Two of these carry a 23 kg drone on its skids; 160 are needed a year. Each crosses under the belly and reaches down to both skids. Datum: the middle of its level top, on the centreline.

- Held at the top by two clamps for 12.7 mm tube, 12 mm wide, centred at 90 mm to each side.
- Skid axes: 310 mm to each side and 339.5 mm below.
- Skid fittings: sockets for 12.7 mm tube, leaning 27° from the vertical. Their floors are 9 mm from the skid's axis, and a 3 mm cross pin sits 22 mm from it, parallel to the skid.
- Hard landing: 395 N upward at each foot. A brace ties the skids together.
- Wet grass, outdoors.

Clamps and sockets set the outside at 12.7 mm, so wall and bends are what I choose. One length of drawn 6061 tube with two bends avoids any joint between the clamps and the skids.

With the feet tied, the load runs nearly along each leg towards the corner, 137 mm out. The clamp ends at 96 mm, which leaves a lever of 41 mm: 395 × 41 = 16 N·m. A 1.6 mm wall has a section modulus of 138 mm³, so the stress is about 117 MPa against a yield near 276. Give in the tie adds to that, so a drop test must confirm it.

The bend radius is 51 mm, four times the diameter. The bends begin 106 mm out, so the clamps sit on straight tube.

Each end stops at its socket's floor and is cross-drilled 3 mm for the pin. The tube is left bare, as 6061 stands up well to wet grass.

The part in build123d (millimetres):

```python
"""Leg hoop."""

import math
from build123d import *

SIDES = (-1, 1)
THIN = 1.21
THICK = 3.04
BELLY_Z = 378
TUBE_D = 12.7
TUBE_WALL = 1.6
CLAMP_H = 9
CLAMP_GAP = 0.3
CLAMP_BACK = CLAMP_GAP + CLAMP_H
FLOOR_Z = BELLY_Z - THIN
GEAR_SPACER = 10
GEAR_PLATE_Z = FLOOR_Z - GEAR_SPACER - THICK
HOOP_Z = GEAR_PLATE_Z - CLAMP_BACK
TRACK, SPLAY, BEND_R = 620, 27, 51
SLEEVE_OD = 30
SKID_Z = SLEEVE_OD / 2
TEE_FLOOR = 9
TEE_PIN_X = 22
PIN_D = 3
LEG_L = (HOOP_Z - SKID_Z) / math.cos(math.radians(SPLAY))
HOOP_CORNER_X = TRACK / 2 - LEG_L * math.sin(math.radians(SPLAY))


def tube_along(path, d, bore):
    with BuildPart() as tube:
        with BuildSketch(Plane(origin=path @ 0, z_dir=path % 0)):
            Circle(d / 2)
            Circle(bore / 2, mode=Mode.SUBTRACT)
        sweep(path=path)
    return tube.part


def leg_point(side, from_skid):
    """A point of a leg in the hoop's own frame, whose origin is the middle of its top."""
    return Vector(side * (TRACK / 2 - from_skid * math.sin(math.radians(SPLAY))), 0, SKID_Z - HOOP_Z + from_skid * math.cos(math.radians(SPLAY)))


with BuildLine() as path:
    FilletPolyline(leg_point(-1, TEE_FLOOR), (-HOOP_CORNER_X, 0, 0), (HOOP_CORNER_X, 0, 0), leg_point(1, TEE_FLOOR), radius=BEND_R)
with BuildPart() as hoop:
    add(tube_along(path.wire(), TUBE_D, TUBE_D - 2 * TUBE_WALL))
    with Locations(*[leg_point(s, TEE_PIN_X) for s in SIDES]):
        Cylinder(PIN_D / 2, 2 * TUBE_D, rotation=(90, 0, 0), mode=Mode.SUBTRACT)

result = hoop.part
```
